Three small keys and a large eject key share one opening in a pipette's front, about 16 mm wide just above the small ones, and the small keys' upper tabs need something there to stop against. The housing offers a seat of 18.6 x 3 mm, 1 mm deep and open to the back; counted from its floor, the tabs stop 1 mm behind, all within 6 mm of the middle and pushed forward by foam with less than 1 N, a circuit board lies 4.5 mm behind, and the eject key's back lies 0.8 mm in front and comes 0.55 mm nearer when pressed. Ethanol from wiping can seep past the keys, and 20,000 are needed a year.

The tabs push this piece forward into its seat, so the only other thing to prevent is that it drops back out. Two feet do that by standing on the circuit board, and it needs neither screw nor glue.

It is a strip of 18.4 x 2.8 mm, with 0.1 mm of play all round in the seat. Each end rests on about 1.2 mm of housing beside the opening. At 1 mm thick its back lies just where the tabs have to stop, and its front leaves the pressed eject key 0.8 - 0.55 = 0.25 mm.

The feet are 3.5 mm high, which fills the space to the board, and 1.6 mm wide. They stand 7.4 mm from the middle, so their inner faces clear the tabs by 0.6 mm. I mould it in PC-ABS, with the front flat and the feet drafted 0.6°, so that it leaves a simple two-part tool.

CAD program (CadQuery, mm):

```python
"""Key bar. Spans the opening behind the eject key and bears the soft keys' upper tabs; its feet stand on the board."""

import cadquery as cq

DRAFT = 0.6
DECK_Y = -15
KEY_BAR = (18.4, 2.8, 1)
KEY_FOOT = (7.4, 1.6)
BOARD_Y = -11.5

result = (
    cq.Workplane("XY")
    .box(*KEY_BAR, centered=(True, True, False))
    .faces(">Z")
    .workplane()
    .pushPoints([(-KEY_FOOT[0], 0), (KEY_FOOT[0], 0)])
    .rect(KEY_FOOT[1], KEY_BAR[1])
    .extrude(BOARD_Y - DECK_Y, taper=DRAFT)
)
```
